This plate carries one end of a conveyor belt's shaft and fixes the conveyor's rail to the frame. Datum: the shaft's axis, x along the rail, y up, z outward from the rail's side.

- Ball bearing 6004 (20 x 42 x 12) on the axis; the shaft passes through.
- M6 weld nuts in the rail at x 56 and 76, y -14.
- A frame bar lies across below, with an M6 slot nut at x 103, z 10. Its top is at y -50 under the upper conveyor. Under the two lower ones it is at y -83, and a round spacer, 20 mm wide and 33 mm high, stands on it round the screw.
- For belt tension the plate must shift 8 mm along x. An M6 jack screw at y 9, z 10 pushes it in -x, out of a lug that fills x 58 to 70, y 2 to 16.
- Trays pass above on the belt, at y 32; stay below y 30.
- Loads: 260 N down, 300 N of belt pull.
- 280 a year.

One piece has to hold a bearing, reach the bar and slide. I mill it from 20 mm 6061-T6 plate, as the bearing seat needs a machine tool anyway.

The seat is 41.98 mm, a light press, and 12 mm deep from the outside. Behind it a 36 mm bore leaves an 8 mm thick shoulder toward the rail, and the shaft passes freely.

The top ends at y 27, 5 mm under the trays. Beyond x 35 the plate drops to y -2, which makes an upright face for the jack screw and clears the lug by 4 mm. A 12 mm thick toe runs out to x 115 over the bar.

All three screw holes are slots of 14.6 x 6.6 mm: M6 clearance plus the 8 mm of travel. The head slides with its screws loosened, and is then clamped.

The model, in CadQuery:

```python
"""Left head."""

import cadquery as cq

CLEAR = {3: 3.4, 4: 4.5, 5: 5.5, 6: 6.6, 8: 9, 10: 11, 12: 13.5}
BEARINGS = {"6000": (10, 15.1, 26, 8), "6001": (12, 17.1, 28, 8), "6004": (20, 27, 42, 12)}  # bore, inner ring, outside, width
SEAT_FIT = 0.02  # N7: a seat is so much under the bearing, bush or dowel that is pressed in
LEAD_IN = 0.5
TAKE_UP = 8
HEAD_LOW, HEAD_TOP, HEAD_T, HEAD_FOOT, HEAD_TOE, HEAD_SCREWS, HEAD_SCREW_Z = 50, 27, 20, 103, 12, (56, 76), -14

HEAD_FACE = HEAD_TOP + 8  # the jack screw bears on it

toe, heel, end, (_, _, seat, width) = HEAD_TOE - HEAD_LOW, HEAD_FOOT - 16, HEAD_FOOT + 12, BEARINGS["6004"]
outline = [(-HEAD_TOP, -HEAD_LOW, 2), (end, -HEAD_LOW, 2), (end, toe, 2), (heel, toe, 6.5), (heel, -2, 4), (HEAD_FACE, -2, 6.5), (HEAD_FACE, HEAD_TOP, 8), (-HEAD_TOP, HEAD_TOP, 8)]

part = cq.Workplane("XY").polyline([(x, y) for x, y, _ in outline]).close().extrude(HEAD_T)
for x, y, r in outline:
    part = part.edges(cq.selectors.NearestToPointSelector((x, y, HEAD_T / 2))).fillet(r)

part = (
    part.faces(">Z")
    .workplane(origin=(0, 0, HEAD_T))
    .cboreHole(seat - 6, seat - SEAT_FIT, width)
    .faces(">Z")
    .edges(cq.selectors.RadiusNthSelector(-1))
    .chamfer(LEAD_IN)
)

# Room along x, for tensioning a belt.
screw_slots = (
    cq.Workplane("XY")
    .pushPoints([(x, HEAD_SCREW_Z) for x in HEAD_SCREWS])
    .slot2D(CLEAR[6] + TAKE_UP, CLEAR[6])
    .extrude(HEAD_T)
)
foot_slot = (
    cq.Workplane("XZ", origin=(HEAD_FOOT, toe, HEAD_T / 2))
    .slot2D(CLEAR[6] + TAKE_UP, CLEAR[6])
    .extrude(HEAD_TOE)
)

result = part.cut(screw_slots).cut(foot_slot)
```
